Please do the upper half of a USB adapter's case. Pupils plug leads into it all day, so it must hold the board against their pushing and let bus plugs in one way up only.

Datum: underside of the closed case, at its centre. The lower half ends at 2.4 mm height with a 49 x 33 mm outline, 3.5 mm corners, and a lip 1.7 mm in from the edge. The board, 44.5 x 29.5 mm, lies between 3.2 and 4.2 mm, and the lower half supports it round its two 4.9 mm holes at x = ±18.5, y = -1.5. Tapping screws of 2.2 mm come up on those axes, to 10 mm.

Front wall: three plugs at x = -12.5, 0 and 12.5, each 10.2 x 2.5 mm, lower face at 4.2 mm. On top they have two ribs, 0.7 mm wide and 1 mm high, 5.1 mm apart. Under each plug the lower half has a sill, 10.8 mm wide and as thick as the wall, which rises into the opening up to 4 mm. Rear wall: a USB socket at x = -14, 7.7 mm wide and 4 mm high, standing on the board. A 3 mm lamp at x = 17, y = 10.5 ends at 12.8 mm.

Only a simple tool without moving cores is affordable. 500 a year.

Side openings would normally need moving cores. Here all four run down to the seam, so the mould's two halves can form them as they close. Their sides lean 3 degrees for that. Two slots over each plug opening, which reach 1.25 mm above the plug, take the ribs. A plug that is upside down finds no such slots below: with its ribs it is 3.5 mm high, and the lower half's sill leaves only 3 mm of the opening.

The case is 13 mm high, so the lamp ends 0.2 mm inside its hole. The walls are 1.5 mm ABS with 1 degree of draft, and the upper edge is rounded.

Two posts of 4.4 mm go through the board's holes and take the push of the plugs. On each, a pair of thin ribs presses on the board from above, so the case screws clamp it without further parts. The posts end at 3.3 mm, just above the lower half's supports, and so don't take the clamping force themselves.

The screw holes taper from 1.8 to 1.6 mm and run up to 12 mm, half a millimetre into the lid. That avoids a thick lump there, which would sink on the visible face.

The part in CadQuery (millimetres):

```python
"""Case top."""

import math

import cadquery as cq

PITCH = 2.54
KEY_W = 0.7
KEY_H = 1
KEY_PITCH = 2 * PITCH
KEY_PLAY = 0.25
CASE_W = 49
CASE_L = 33
CASE_H = 13
CASE_CORNER = 3.5
CASE_WALL = 1.5
CASE_SEAM = 2.4
CASE_DRAFT = 1
CASE_TOP_R = 2.2
ADAPTER_T = 1
ADAPTER_Z = 3.2
BOSSES = [(-18.5, -1.5), (18.5, -1.5)]
BOSS_D = 4.4
BOSS_RIB_T = 0.9
BOSS_RIB_SPAN = 6.6
BOSS_RIB_DRAFT = 0.6
ROOT_R = 0.4
WINDOW_DRAFT, WINDOW_FLARE = 3, 0.5  # the windows' sides lean, and are so much wider at the seam
PORT_PITCH = 12.5
PORT_Y = -6.2
PORTS = [(k * PORT_PITCH, PORT_Y) for k in (-1, 0, 1)]
LED_AT = (17, 10.5)
LED_D = 3
USB_AT = (-14, 10)
USB_W = 7.7
USB_H = 4


def row(count, pitch=PITCH):
    return [(k - (count - 1) / 2) * pitch for k in range(count)]


BOARD_TOP = ADAPTER_Z + ADAPTER_T
PORT_W = 4 * PITCH + 0.6


def case_shell(inset, z_from, z_to, edge):
    """A drafted block from the seam's outline, rounded where it ends."""
    outline = (
        cq.Sketch()
        .rect(CASE_W - 2 * inset, CASE_L - 2 * inset)
        .vertices()
        .fillet(CASE_CORNER - inset)
    )
    return (
        cq.Workplane("XY", origin=(0, 0, z_from))
        .placeSketch(outline)
        .extrude(z_to - z_from, taper=CASE_DRAFT)
        .faces(">Z")
        .edges()
        .fillet(edge)
    )


def case_top_outside():
    return case_shell(0, CASE_SEAM, CASE_H, CASE_TOP_R)


def case_windows():
    """The ways through the top's walls for the three bus plugs and the USB plug, open toward the seam."""
    windows = cq.Workplane("XY")
    for y, xs, width, height in (
        (-CASE_L / 2, [x for x, _ in PORTS], PORT_W, PITCH + 0.3),
        (CASE_L / 2, [USB_AT[0]], USB_W + 0.6, USB_H + 0.3),
    ):
        rise = BOARD_TOP + height - CASE_SEAM
        notches = (
            cq.Sketch()
            .push([(x, CASE_SEAM + rise / 2) for x in xs])
            .trapezoid(width + WINDOW_FLARE, rise, 90 - WINDOW_DRAFT)
            .reset()
            .vertices(">Y")
            .fillet(ROOT_R)
        )
        windows = windows.add(
            cq.Workplane("XZ", origin=(0, y, 0))
            .placeSketch(notches)
            .extrude(2 * CASE_WALL, both=True)
        )
    # slots for the plugs' ribs
    slot_h = KEY_H + KEY_PLAY
    slots = (
        cq.Sketch()
        .push([(x + side, BOARD_TOP + PITCH + slot_h / 2) for x, _ in PORTS for side in row(2, KEY_PITCH)])
        .trapezoid(KEY_W + 2 * KEY_PLAY + 0.1, slot_h, 90 - WINDOW_DRAFT)
        .reset()
    )
    return windows.combine().union(
        cq.Workplane("XZ", origin=(0, -CASE_L / 2, 0))
        .placeSketch(slots)
        .extrude(2 * CASE_WALL, both=True)
    )


ceiling = CASE_H - CASE_WALL

# it goes through the board, and its two ribs clamp it; cored into the lid against sink
section = (
    cq.Sketch()
    .polygon([
        (0.9, ADAPTER_Z + 0.1),
        (BOSS_D / 2, ADAPTER_Z + 0.1),
        (BOSS_D / 2 + 0.08, ceiling),
        (BOSS_D / 2 + 1, ceiling),
        (BOSS_D / 2 + 1, CASE_H - 0.1),
        (0, CASE_H - 0.1),
        (0, ceiling + 0.5),
        (0.82, ceiling + 0.5),
        (0.9, ADAPTER_Z + 0.1),
    ])
    .vertices(
        cq.selectors.NearestToPointSelector((BOSS_D / 2 + 0.08, ceiling, 0))
        + cq.selectors.NearestToPointSelector((0.82, ceiling + 0.5, 0))
    )
    .fillet(ROOT_R)
)
rib_l = (BOSS_RIB_SPAN - (BOSS_D - 1)) / 2
rib_h = ceiling - BOARD_TOP
rib_growth = 2 * rib_h * math.tan(math.radians(BOSS_RIB_DRAFT))
rib = (
    cq.Workplane("XY", origin=(0, (BOSS_RIB_SPAN - rib_l) / 2, BOARD_TOP))
    .rect(BOSS_RIB_T, rib_l)
    .workplane(offset=rib_h)
    .rect(BOSS_RIB_T + rib_growth, rib_l + rib_growth)
    .loft(combine=True)
)
boss = (
    cq.Workplane("XZ")
    .placeSketch(section)
    .revolve(360, (0, 0, 0), (0, 1, 0))
    .union(rib)
    .union(rib.mirror("XZ"))
)

top = (
    case_top_outside()
    .cut(case_shell(CASE_WALL, CASE_SEAM, ceiling, CASE_TOP_R - CASE_WALL))
    .cut(cq.Workplane("XY").pushPoints(BOSSES).circle(BOSS_D / 2).extrude(ceiling + 0.8))
)
for x, y in BOSSES:
    top = top.union(boss.translate((x, y, 0)))
top = top.cut(
    cq.Workplane(obj=cq.Solid.makeCone(LED_D / 2 + 0.15, LED_D / 2 + 0.1, CASE_WALL, cq.Vector(*LED_AT, ceiling)))
).cut(case_windows())

result = top
```
